- Joins the right leg of a trolley's push handle to its clamped pivot.
- Datum: the pivot axis, at the outer face of a friction ring 62 mm in diameter, which is glued to this part.
- An M8 tie rod passes through the pivot and squeezes the joint.
- An 8 mm pin, fixed in this part 22 mm from the pivot towards the grip, runs in a slot and ends the swing.
- Handle leg: 25 mm tube, its axis 16.5 mm outboard of the datum face and level with the pivot. Three M6 bolts cross it vertically, 42, 68 and 94 mm from the pivot.
- Worst load: someone leans 500 N on the grip, 173 mm from the pivot, with the swing at its stop. Half comes to this side.
- Hands touch it; it lives outdoors.
- 600 a year.

The pivot wants a flat disc and the tube wants a shelf. One piece of 4 mm stainless sheet gives both: a 64 mm disc backs the whole friction ring, and the web beyond it folds into a 27 mm flange under the tube. The tube rests in the angle, so the three bolts don't carry its downward push alone.

The flange starts 34 mm from the pivot, clear of the disc. Between them the web narrows to 20 mm, which makes that neck the weakest section. There the moment is 250 × 141 mm = 35 N m; on 4 × 20 mm with broken edges that is 135 MPa, below the yield of 304.

The tie rod's hole is 8.2 mm and plain, so the rod can slide as the clamp closes. The stop pin has its own 8 mm hole. All holes are drilled after folding, which keeps the bolt holes true to the pivot. Stainless needs no coating where hands rub. But sharp edges and square corners could cut a hand that slides down the tube. So three corners are rounded to 5 mm: the flange's two free ones, and the web's upper one at the grip end. All outside edges are broken by 0.5 mm, which still leaves the disc 63 mm of flat for the 62 mm ring.

The model, in build123d:

```python
"""Handle arm right."""

from math import asin, atan2, cos, degrees, dist, pi, radians, sin, tan
from build123d import *

CLEAR = {3: 3.4, 4: 4.5, 5: 5.5, 6: 6.6, 8: 9, 10: 11.5}
HANDLE_D = 25
HANDLE_BOLTS = (42, 68, 94)
DISC_D = 64
HANDLE_ARM_T = 4
HANDLE_ARM_R = 5  # the free corners, which hands touch
CHAMFER = 0.5  # breaks the outside edges
DISC_SLOT_R = 22
SWING_PIN_D = 8
TIE_HOLE = 8.2
LOW = (Align.CENTER, Align.CENTER, Align.MIN)
X = Vector(1, 0, 0)
Z = Vector(0, 0, 1)


def turned(point, angle, about=(0, 0)):
    """A point turned in its plane, from an origin at about."""
    c, s = cos(radians(angle)), sin(radians(angle))
    return (about[0] + point[0] * c - point[1] * s, about[1] + point[0] * s + point[1] * c, *point[2:])


def tangent(a, b):
    """The straight from circle a to circle b, each (x, y, r) and passed on its left if r is negative: both ends and the heading."""
    heading = atan2(b[1] - a[1], b[0] - a[0]) - asin((b[2] - a[2]) / dist(a[:2], b[:2]))
    return *((c[0] + c[2] * sin(heading), c[1] - c[2] * cos(heading)) for c in (a, b)), heading


def circles(corners):
    """Corners (x, y) or (x, y, fillet radius) as the circles that a line through them wraps."""
    found = []
    for a, b, c in zip(corners[-1:] + corners[:-1], corners, corners[1:] + corners[:1]):
        if len(b) == 2:
            found.append((*b, 0))
            continue
        heading = atan2(b[1] - a[1], b[0] - a[0])
        turn = (atan2(c[1] - b[1], c[0] - b[0]) - heading + pi) % (2 * pi) - pi
        r = b[2] if turn > 0 else -b[2]
        found.append(turned((-r * tan(turn / 2), r, r), degrees(heading), b))
    return found


def wrap(rounds):
    """The face inside a band that is laid anticlockwise round circles (x, y, r); r = 0 is a corner."""
    runs = [tangent(a, b) for a, b in zip(rounds, rounds[1:] + rounds[:1])]
    with BuildSketch() as face:
        with BuildLine():
            for (start, end, heading), following in zip(runs, runs[1:] + runs[:1]):
                Line(start, end)
                if dist(end, following[0]) > 1e-6:
                    TangentArc(end, following[0], tangent=(cos(heading), sin(heading)))
        make_face()
    return face.sketch


def strip(rounds, thickness):
    """The section of a sheet that runs round circles, with its metal on the left."""
    first, last = tangent(*rounds[:2])[2], tangent(*rounds[-2:])[2]
    ends = [turned((0, thickness, 0), degrees(heading), end) for end, heading in ((rounds[-1], last), (rounds[0], first))]
    return wrap([*rounds, ends[0], *((x, y, thickness - r) for x, y, r in rounds[-2:0:-1]), ends[1]])


def slab(sketch, plane, start, end, mode=Mode.ADD, taper=0):
    """Extrudes a sketch on a plane, from start to end along the plane's normal."""
    extrude(plane.offset(start) * sketch, amount=abs(end - start), dir=plane.z_dir * (1 if end > start else -1), mode=mode, taper=taper)


def block(xs, ys, zs, mode=Mode.ADD):
    """A box between two values on each axis."""
    with Locations(Vector(*(sum(span) / 2 for span in (xs, ys, zs)))):
        Box(*(abs(span[1] - span[0]) for span in (xs, ys, zs)), mode=mode)


def boss(at, along, d, length, mode=Mode.ADD, taper=0):
    """A cylinder from a point; taper narrows it by so many degrees a side."""
    with Locations(Plane(at, z_dir=along)):
        if taper:
            Cone(d / 2, d / 2 - length * tan(radians(taper)), length, align=LOW, mode=mode)
        else:
            Cylinder(d / 2, length, align=LOW, mode=mode)


def hole(at, along, d, depth, sink=0):
    """A hole from a point, with a 90 degree countersink of diameter sink."""
    boss(at, along, d, depth, Mode.SUBTRACT)
    if sink:
        boss(at, along, sink, (sink - d) / 2, Mode.SUBTRACT, 45)


def handle_arm(tie_hole):
    """y runs from the pivot along the handle; the flange lies under the tube."""
    t, top, start, end = HANDLE_ARM_T, HANDLE_D / 2, DISC_D / 2 + 2, HANDLE_BOLTS[-1] + 10
    under = -top - t
    with BuildPart() as disc:
        boss((0, 0, 0), X, DISC_D, t)
        chamfer(disc.edges().filter_by(GeomType.CIRCLE), CHAMFER)
    with BuildPart() as part:
        slab(strip(circles([(0, top), (0, under, 2 * t), (t + HANDLE_D - 2, under)]), t), Plane.XZ, -start, -end)
        fillet(part.edges().filter_by(Axis.Z).group_by(Axis.X)[-1], HANDLE_ARM_R)
        fillet(part.edges().filter_by(Axis.X).group_by(Axis.Z)[-1].sort_by(Axis.Y)[-1], HANDLE_ARM_R)
        block((0, t), (0, start), (under + 2 * t + 1, top))
        # From the neck's edges the chamfer runs on round the web and the flange
        neck = part.edges().filter_by(Axis.Y).group_by(Axis.Z)
        chamfer(neck[-1] + neck[-2], CHAMFER)
        add(disc.part)
        hole((0, 0, 0), X, tie_hole, t)
        hole((0, DISC_SLOT_R, 0), X, SWING_PIN_D, t)
        for y in HANDLE_BOLTS:
            hole((t + HANDLE_D / 2, y, under), Z, CLEAR[6], t)
    return part.part


piece = handle_arm(TIE_HOLE)
plane = Plane.YZ

with BuildPart() as part:
    add(piece)
    mirror(about=plane, mode=Mode.REPLACE)

result = part.part
```
